- Task: join the minus wire of a toy's battery box to the coil spring that presses on the cells.
- Datum: the inner face of a nylon end plate, with heights from the box's underside and widths from its middle.
- Plate: top edge at height 32.6; two 2 mm pegs at height 29.5, 2.6 mm either side of the middle, to be melted over the strip into heads 3.4 mm across and 0.6 mm high. Below them is a pocket 11.2 mm wide and 1.4 deep, from height 12.2 to 26.
- Spring: 10 mm across, centred at height 17.8, to be soldered on. Fully closed it is about 3.5 mm long and presses with up to 6 N.
- The longest cells end 3.7 mm from the datum.
- A wire 0.8 mm thick arrives near height 32.4.
- 0.6 A running, 2.2 A for a short time.
- 50,000 a year.

Length is what matters here. A flat strip on the plate's face would leave the spring 3.7 − 0.3 = 3.4 mm, less than its closed length, and the longest cells wouldn't go in. So the strip is cranked into the pocket, and the spring gets 3.7 + 1.4 − 0.3 = 4.8 mm.

It is stamped from 0.3 mm brass C260, which solders well and bends easily. The width is 10.4 mm: enough to carry the whole spring, with 0.4 mm to spare on each side of the pocket. The sloping part ends above the spring, so the coil sits on a flat.

Two 2.1 mm holes fit over the pegs, which also keep the strip from turning. The top runs on to height 34, above the pegs' heads, and gives the wire a place to be soldered. Even across the two holes, 1.9 mm² of brass is left, far more than 2.2 A needs.

The model, in build123d:

```python
"""Minus contact, cranked into the plate's pocket, where the spring is soldered on it.

x runs across the box from its middle, y up from its underside, and z from the plate's back toward the cells: the datum, the plate's inner face, lies at z = 2.9.
"""

import math
from build123d import *

RUN = 0.1
BOARD_T = 2.9
CONTACT_T = 0.3
PEG = 2
MINUS_PEGS = [(-2.6, 29.5), (2.6, 29.5)]
SPRING_SEAT = 1.5


def rod(start, end, d):
    way = Vector(end) - Vector(start)
    return Solid.make_cylinder(d / 2, way.length, Plane(start, z_dir=way))


def bent_section(points, thickness, radius):
    """The section of a bent strip whose middle line runs through the points; radius is the inner one."""
    with BuildSketch() as sketch:
        sides = []
        for side in (1, -1):
            ways = [(Vector(b) - Vector(a)).normalized() for a, b in zip(points, points[1:])]
            pairs = list(zip([ways[0], *ways], [*ways, ways[-1]]))
            corners = [Vector(p) + Vector(-(a + b).Y, (a + b).X) / (1 + a.dot(b)) * side * thickness / 2 for p, (a, b) in zip(points, pairs)]
            edges, last = [], corners[0]
            for corner, (a, b) in list(zip(corners, pairs))[1:-1]:
                r = radius if a.cross(b).Z * side > 0 else radius + thickness
                setback = r * math.tan(math.radians(a.get_angle(b) / 2))
                edges += [Edge.make_line(last, corner - a * setback), Edge.make_tangent_arc(corner - a * setback, a, corner + b * setback)]
                last = corner + b * setback
            sides.append((edges + [Edge.make_line(last, corners[-1])], corners))
        (left, a), (right, b) = sides
        face = Face(Wire([*left, Edge.make_line(a[-1], b[-1]), *right, Edge.make_line(b[0], a[0])]))
        add(face if face.normal_at().Z > 0 else -face)
    return sketch.face()


def prism(face, plane, start, end):
    """A sketch laid on a plane and extruded between two distances from it."""
    return Solid.extrude(plane.offset(start) * face, plane.z_dir * (end - start))


SIDE = Plane.YZ


def bores(points, d, plane, start=-60, end=60):
    """Holes square to a plane, through the given points of it."""
    return [rod(plane.from_local_coords((*p, start)), plane.from_local_coords((*p, end)), d) for p in points]


foot, seat = BOARD_T + CONTACT_T / 2, SPRING_SEAT + CONTACT_T / 2
with BuildPart() as contact:
    add(prism(bent_section([(34, foot), (25.7, foot), (23.5, seat), (12.6, seat)], CONTACT_T, 1), SIDE, -5.2, 5.2))
    add(bores(MINUS_PEGS, PEG + RUN, Plane.XY), mode=Mode.SUBTRACT)

result = contact.part
```
